This link joins a robot's shoulder drive to its elbow drive, 1,280 mm above. Coordinates start on the shoulder axis, z up and y left. The shoulder drive's face is at y = −70, with a 290 mm pilot and 18 M16 screws on 224 mm. The elbow drive's is at y = −220, with a 240 mm pilot and 15 M16 screws on 180 mm. A spring cylinder's 38 mm wide eye pulls with 35.5 kN on a 35 mm pin, 218 mm behind and 32 mm below the shoulder, at y = −190. The elbow housing sweeps 227 mm round its axis out to y = −216, and its gear case about 480 mm out to y = −140. Buffers 50 mm across and 30 mm high stop the shoulder against a frame block at 235 mm radius, and the elbow's lugs at 197 mm. The shoulder swings from 65° back to 85° forward of upright, and the frame block lies 65° below straight ahead. The elbow swings from 180° up to 70° down, counted from a forearm square to the link. Every stop lies 2° further. At the rear stop, 67° back, the cylinder's 344 mm body reaches x = −113, 277 mm up the link, and comes about 5 mm nearer with each degree that the buffer gives. A 21 mm cable bundle runs from joint to joint. Peak shoulder torque is 16 kN m. It gets hosed. 1,000 a year.

Lugs, cups and buffer seats face several ways, and cables need a hollow, so I cast one closed box in ductile iron. A weldment would need all these pads fitted and then stress-relieved.

The walls are 10 mm. Just above the shoulder the box is about 260 × 247 mm, with its corners cut off, and 16 kN m gives about 28 MPa there. Stiffness matters more than strength. The section is widest at y = −272, where the mould parts.

Each joint has a 28 mm web, machined on one side for the drive. The M16 heads lie in an open cup on the other side, within reach of a key. A step at 1,050 mm clears the elbow, and a block in it carries two buffers back to back. Two horns at the shoulder carry the others.

A fork with a 50 mm gap takes the eye between milled pads. Two 72 mm core holes later give access to the cable clamps on the far wall.

The hollow drains through a 12 mm hole in the front wall at z = 90, y = −210. Water from the hose runs in through the elbow's cable way, and the space in front of the shoulder hub lies below the lower cable way. Without the hole it would hold about 0.4 litre with the link upright, and several litres when it leans far forward. Upright, about 0.01 litre stays below the hole, and some 0.04 litre behind the hub until the link leans 35° forward.

The model, in CadQuery:

```python
"""Lower arm."""

import math
import cadquery as cq

PITCH = {3: 0.5, 4: 0.7, 5: 0.8, 6: 1, 8: 1.25, 10: 1.5, 12: 1.75, 16: 2, 20: 2.5, 24: 3}
CLEARANCE = {3: 3.4, 4: 4.5, 5: 5.5, 6: 6.6, 8: 9, 10: 11, 12: 13.5, 16: 17.5, 20: 22}
CENTRE = [(0, 0)]
LEAD = 0.5  # lead-in chamfer of bores, spigots and shaft ends


class Seat:
    def __init__(self, name, way, points, d, top, floor, lead=LEAD):
        self.name, self.way, self.points, self.d = name, way, points, d
        self.top, self.floor, self.lead = top, floor, lead


class Holes:
    def __init__(self, name, way, points, d, top, depth, kind="drill", through=True, head=None, pitch=0):
        self.name, self.way, self.points, self.d = name, way, points, d
        self.top, self.depth, self.kind = top, depth, kind
        self.through, self.head, self.pitch = through, head, pitch


def tapped(name, way, points, d, top, depth, through=False, head=None):
    return Holes(name, way, points, d, top, depth, "tap", through, head, PITCH[d])


def clearance(name, way, points, screw, top, depth, head=None):
    return Holes(name, way, points, CLEARANCE[screw], top, depth, head=head)


def zero_mark(way, at, top):
    """One of two marks that stand in line across a joint at its zero, where the motor's turn count is set."""
    return Holes("zero mark", way, [at], 5, top, 3, through=False)


def sense(way):
    return -1 if way[0] == "-" else 1


def spot(way, u, v, level):
    return {"X": (level, u, v), "Y": (u, level, v), "Z": (u, v, level)}[way[-1]]


def polar(radius, angle, at=(0, 0)):
    return at[0] + radius * math.cos(math.radians(angle)), at[1] + radius * math.sin(math.radians(angle))


def circle_of(d, count, start=0, at=(0, 0)):
    return [polar(d / 2, start + k * 360 / count, at) for k in range(count)]


def bearing_to(a, b):
    return math.degrees(math.atan2(b[1] - a[1], b[0] - a[0]))


def cornered(corners, inset=0):
    """The outline of a polygon whose corners (u, v, radius) run anticlockwise, set in by so much."""
    circles = []
    for k, corner in enumerate(corners):
        before, here, after = (cq.Vector(*c[:2]) for c in (corners[k - 1], corner, corners[(k + 1) % len(corners)]))
        a, b = (here - before).normalized(), (after - here).normalized()
        hand = math.copysign(1, a.cross(b).z)
        radius = hand * max(corner[2] - hand * inset, 3) if len(corner) > 2 else 0
        centre = here + cq.Vector(-a.y - b.y, a.x + b.x) * ((radius + inset) / (1 + a.dot(b)))
        circles.append((centre.x, centre.y, radius))
    return circles


def oblong(u0, u1, v0, v1, radius):
    r = radius
    return [(u0 + r, v0 + r, r), (u1 - r, v0 + r, r), (u1 - r, v1 - r, r), (u0 + r, v1 - r, r)]


def shrunk(outline, by):
    return [(u, v, r - by) for u, v, r in outline]


def arcs_of(outline):
    """Start, middle and end of the arc on each circle of an outline; straights join the arcs."""
    normals = [math.degrees(math.atan2(b[1] - a[1], b[0] - a[0]) - math.acos((a[2] - b[2]) / math.dist(a[:2], b[:2])))
               for a, b in zip(outline, outline[1:] + outline[:1])]
    arcs = []
    for k, (u, v, r) in enumerate(outline):
        sweep_angle = (normals[k] - normals[k - 1]) % (360 if r > 0 else -360)
        arcs.append([polar(r, normals[k - 1] + share * sweep_angle, (u, v)) for share in (0, 0.5, 1)])
    return arcs


def drawn(workplane, outline):
    """Draws an outline on a workplane, as a closed wire."""
    arcs = arcs_of(outline)
    sketch = workplane.moveTo(*arcs[0][0])
    for (start, middle, end), following in zip(arcs, arcs[1:] + arcs[:1]):
        if math.dist(start, end) > 1e-6:
            sketch = sketch.threePointArc(middle, end)
        sketch = sketch.lineTo(*following[0])
    return sketch.close()


def across(way, level):
    """The workplane that lies across an axis at a level."""
    return cq.Workplane({"X": "YZ", "Y": "XZ", "Z": "XY"}[way], origin=spot(way, 0, 0, level))


def pad(way, outline, start, end):
    """Extrudes an outline from one level to another."""
    return drawn(across(way, start), outline).extrude(start - end if way == "Y" else end - start)


def lofted(way, sections, smooth=False):
    """Lofts through (level, outline) sections."""
    wires = [drawn(across(way, level), outline).val() for level, outline in sections]
    return cq.Workplane(obj=cq.Solid.makeLoft(wires, not smooth))


def revolved(way, points, profile):
    """Revolves a profile of (radius, level) or (radius, level, fillet) about an axis through each point."""
    plane = {"X": "YX", "Y": "XY", "Z": "XZ"}[way[-1]]
    solid = drawn(cq.Workplane(plane), cornered(profile)).revolve(360, (0, 0, 0), (0, 1, 0)).val()
    return cq.Workplane().newObject([solid.translate(cq.Vector(*spot(way, u, v, 0))) for u, v in points])


def tap_drill(holes):
    return round(holes.d - holes.pitch, 1)


def cutter(cut):
    """The solids that cut a seat or a set of holes."""
    r = cut.d / 2
    if isinstance(cut, Seat):
        depth, lead = abs(cut.top - cut.floor), cut.lead
        profile = [(0, 0), (r + lead, 0), *([(r, lead)] if lead else []), (r, depth), (0, depth)]
    else:
        head = cut.head and [(cut.head[0] / 2, 0), (cut.head[0] / 2, cut.head[1]), (r, cut.head[1])]
        profile = [(0, 0), *(head or [(r, 0)]), (r, cut.depth)]
        if cut.kind == "tap" and not cut.through:
            r = tap_drill(cut) / 2
            profile += [(r, cut.depth), (r, cut.depth + 2 * cut.pitch)]
        profile.append((0, profile[-1][1] + (0 if cut.through else 0.6 * r)))
    return revolved(cut.way, cut.points, [(x, cut.top - sense(cut.way) * deep) for x, deep in profile])


SHOULDER = (320, 780)  # x and z of the shoulder, axis 2, on the robot's frame. With TRUNNION, the cylinder's pivot there, it only gives the eye's direction
LOWER_ARM_LENGTH = 1280
RANGE = {1: (-180, 180), 2: (-65, 85), 3: (-180, 70), 4: (-300, 300), 5: (-130, 130), 6: (-360, 360)}
CLAMP_STUD = 8
OVERRUN = 2
TRUNNION, BALANCER_Y = (-346, 682), -190
THRUST_PAD = 3
DAMPER_D, DAMPER_HEIGHT = 50, 30
STOP_2_R = 235
STOP_2_ANGLE = -65
STOP_2_HALF = 30
SPOT_FACE = 2


def beside(radius, angle, across, at=(0, 0)):
    """The point that lies so far anticlockwise of a spoke."""
    return polar(across, angle + 90, polar(radius, angle, at))


ARM_ROWS = [(0, -150, 156, -84, -338), (170, -96, 164, -96, -343), (380, -94, 168, -114, -345),
            (660, -108, 164, -138, -345), (960, -120, 152, -147, -345), (1280, -134, 134, -147, -340)]
ARM_WALL, ARM_PARTING = 10, -272  # it is widest at the parting of its mould
ARM_SEAT_2, ARM_SEAT_3, ARM_WEB = -70, -220, 25
CARRIER_2, CARRIER_2_CIRCLE, CARRIER_3, CARRIER_3_CIRCLE = 290, 224, 240, 180
ELBOW_AT = (0, LOWER_ARM_LENGTH)
ARM_STEP = 1050
CRANK = 220  # from axis 2 to the balancer's pin, which is in line with the trunnions when the arm is upright
CRANK_ANGLE = bearing_to(SHOULDER, TRUNNION)
EYE_AT = polar(CRANK, CRANK_ANGLE)
ARM_GATE, ARM_TOP = 40, LOWER_ARM_LENGTH + 143.5  # the flat where the gate is cut off
LUG_GAP, LUG_T, LUG_PAD_D = 50, 35, 52
EYE_PIN_D = 35
LUG_FACES = [BALANCER_Y + side * (LUG_GAP / 2 + LUG_T) for side in (1, -1)]
CORE_HOLES = [(31, 590, -136), (13, 819, -147)]  # x, z, and the level of the plug's seat
CORE_HOLE_D, CORE_PLUG_D = 72, 82
ARM_BOSSES = [tapped("equipment and lifting screws", "+Y", [(-34, z), (115, z)], 10, level, 21, True) for z, level in ((515, -116), (660, -127))]
ARM_SCREWS = [clearance("reducer screws", "-Y", circle_of(circle, count, 0, at), 16, seat - ARM_WEB - 3, ARM_WEB + 3, (26, 3))
              for circle, count, at, seat in ((CARRIER_2_CIRCLE, 18, (0, 0), ARM_SEAT_2),
                                              (CARRIER_3_CIRCLE, 15, ELBOW_AT, ARM_SEAT_3))]
ARM_CLAMPS = tapped("harness clamps", "-Y", [hole[:2] for hole in CORE_HOLES], CLAMP_STUD, -346, 12, True, (18, 3))
ARM_EARTH = tapped("earth screw", "-Y", [(CORE_HOLES[0][0] - 26, CORE_HOLES[0][1])], 6, ARM_CLAMPS.top, 12, True)
ARM_DRAIN = Holes("drain", "+X", [(-210, 90)], 12, 162, 18)  # through the front wall; it ends short of the shoulder hub
ARM_MARKS = [zero_mark("+Y", (0, 245), -101), zero_mark("-X", (ARM_SEAT_3 - 8, LOWER_ARM_LENGTH), -142)]
DAMPER_Y, DAMPER_THREAD = -92, tapped("damper", "+Z", CENTRE, 8, 0, 16)
ARM_STOPS = [(STOP_2_ANGLE + end + side * OVERRUN, side) for end, side in zip(RANGE[2], (-1, 1))]  # where the block lies
DAMPER_SEATS = [cq.Plane(origin=spot("Y", *beside(STOP_2_R, angle, side * (STOP_2_HALF + DAMPER_HEIGHT)), DAMPER_Y),
                         normal=spot("Y", *beside(0, angle, -side), 0)) for angle, side in ARM_STOPS]
STOP_3_R, STOP_3_ANGLE, STOP_3_HALF, STOP_3_Y, STOP_3_DRAFT = 197, -82, 24, -193, 1
STOP_3_ROOT, STOP_3_END = ARM_SEAT_3 - 6, -167
DAMPER_SEATS += [cq.Plane(origin=spot("Y", *beside(STOP_3_R, STOP_3_ANGLE, side * STOP_3_HALF, ELBOW_AT), STOP_3_Y),
                          normal=spot("Y", *beside(0, STOP_3_ANGLE, side), math.tan(math.radians(STOP_3_DRAFT)))) for side in (-1, 1)]
ARM_CUTS = [Seat("reducer 2 seat", "+Y", CENTRE, CARRIER_2, ARM_SEAT_2 + 5, ARM_SEAT_2),
            Seat("reducer 3 seat", "+Y", [ELBOW_AT], CARRIER_3, ARM_SEAT_3 + 5, ARM_SEAT_3),
            *[seat for way, face in zip(("+Y", "-Y"), LUG_FACES) for seat in (
                Seat("pin's spot face", way, [EYE_AT], 56, face, face - sense(way) * SPOT_FACE, lead=0),
                Seat("pin bore", way, [EYE_AT], EYE_PIN_D, face - sense(way) * SPOT_FACE, face - sense(way) * (LUG_T + 3)))],
            *[seat for x, z, level in CORE_HOLES for seat in (
                Seat("plug seat", "+Y", [(x, z)], CORE_PLUG_D + 1, level + 8, level, lead=0),
                Seat("plug bore", "+Y", [(x, z)], CORE_HOLE_D, level, level - 14))],
            *ARM_SCREWS, ARM_CLAMPS, ARM_EARTH, ARM_DRAIN]


def arm_section(rear, front, inner, outer, inset=0):
    return cornered([(rear + 55, outer, 30), (front - 55, outer, 30), (front, outer + 60, 30), (front - 3.5, inner - 28, 14),
                     (front - 22, inner, 14), (rear + 50, inner, 14), (rear + 2.5, inner - 75, 30), (rear, outer + 60, 30)], inset)


def arm_hollow(wall):
    y, z = ARM_SEAT_3 - 6 - wall, ARM_STEP - 6 - wall
    room = cornered([(-400, 50 + wall), (0, 50 + wall), (0, z), (y, z, 30), (y, 1230 - wall), (-400, 1230 - wall)])
    hollow = lofted("Z", [(z, arm_section(*sizes, wall)) for z, *sizes in ARM_ROWS], smooth=True)
    return hollow.intersect(pad("X", room, -200, 200))


arm = lofted("Z", [(z, arm_section(*sizes)) for z, *sizes in ARM_ROWS], smooth=True).cut(arm_hollow(ARM_WALL))

# the step that the elbow housing swings in
arm = arm.cut(pad("X", cornered([(ARM_SEAT_3 - 3, ARM_STEP + 0.5, 20), (0, ARM_STEP - 4), (0, 1400), (ARM_SEAT_3 - 3, 1400)]), -200, 200))

# hubs, cut off aslant on the outside
arm = (
    arm
    .union(revolved("Y", CENTRE, [(0, -346), (160, -346), (165, ARM_PARTING), (161, ARM_SEAT_2 + 5, 4), (0, ARM_SEAT_2 + 5)]))
    .union(revolved("Y", [ELBOW_AT], [(0, -347), (139, -347), (143, ARM_PARTING), (141.7, ARM_SEAT_3 + 5, 4), (0, ARM_SEAT_3 + 5)]))
    .cut(pad("X", cornered([(-400, -200), (-190, -200), (-338, 110, 200), (-352, 260), (-400, 260)]), -200, 200))
    .cut(pad("X", cornered([(-400, 1050), (-352, 1050), (-339, 1180, 200), (-265, 1450), (-400, 1450)]), -200, 200))
    .union(pad("Z", cornered([(-ARM_GATE / 2, ARM_PARTING), (ARM_GATE / 2, ARM_PARTING), (ARM_GATE / 2 - 1.4, ARM_PARTING + ARM_GATE),
                              (1.4 - ARM_GATE / 2, ARM_PARTING + ARM_GATE)]), ARM_TOP - 8, ARM_TOP))
)

# fork for the balancer's eye
lug = [(*EYE_AT, 52), (0, 0, 150)]
for side in (1, -1):
    inside = BALANCER_Y + side * LUG_GAP / 2
    near, far = ("<Y", ">Y")[::side]
    arm = arm.union(
        pad("Y", lug, inside + side * THRUST_PAD, inside + side * LUG_T)
        .faces(near).edges().fillet(3)
        .faces(far).edges().fillet(8)
    )
    arm = arm.union(cq.Workplane("XZ", origin=spot("Y", *EYE_AT, inside)).circle(LUG_PAD_D / 2).extrude(-side * 10))

# lugs for the dampers of axis 2
for angle, side in ARM_STOPS:
    seat, tip = STOP_2_HALF + DAMPER_HEIGHT, STOP_2_R + DAMPER_D / 2
    horn = cornered([(*beside(radius, angle, side * (seat + back)), edge)
                     for radius, back, edge in ((110, 0, 3), (tip, 0, 3), (tip, 24, 16), (70, 76, 3))][::side])
    arm = arm.union(pad("Y", horn, DAMPER_Y - 26, DAMPER_Y + 22).faces("<Y or >Y").edges().fillet(2))

# block for the dampers of axis 3
slope = math.tan(math.radians(STOP_3_DRAFT))
half = STOP_3_HALF + (STOP_3_Y - STOP_3_ROOT) * slope
block = cornered([(*beside(STOP_3_R + out, STOP_3_ANGLE, side * half, ELBOW_AT), 4)
                  for out, side in ((-29, -1), (45, -1), (45, 1), (-29, 1))])
arm = arm.union(
    lofted("Y", [(STOP_3_ROOT, block), (STOP_3_END, shrunk(block, (STOP_3_END - STOP_3_ROOT) * slope))])
    .faces(">Y").edges().fillet(1)
)

# cups for the screw heads
for at, seat, r in (((0, 0), ARM_SEAT_2, 144), (ELBOW_AT, ARM_SEAT_3, 124)):
    floor = seat - ARM_WEB - 3
    arm = arm.cut(revolved("Y", [at], [(0, -360), (r + 4, -360), (r, floor, 10), (0, floor)]))

# ways for the harness
arm = arm.cut(pad("Z", oblong(-55, 75, -326, -215, 40), 100, 200))
arm = arm.cut(pad("Z", oblong(-55, 65, -328, -256, 30), 1100, 1200))
for x, z, level in CORE_HOLES:
    arm = arm.cut(cq.Workplane("XZ", origin=(x, level + 20, z)).circle((CORE_HOLE_D - 6) / 2).extrude(40))

for pair in ARM_BOSSES:
    root = pair.top - 16
    arm = arm.union(revolved("Y", pair.points, [(0, root), (22 / 2 + 1.6, root), (22 / 2, pair.top, 4), (0, pair.top)]))

for cut in [*ARM_CUTS, *ARM_BOSSES, *ARM_MARKS]:
    arm = arm.cut(cutter(cut))
damper_hole = cutter(DAMPER_THREAD).val()
for plane in DAMPER_SEATS:
    arm = arm.cut(cq.Workplane(obj=damper_hole.moved(plane.location)))

result = arm
```
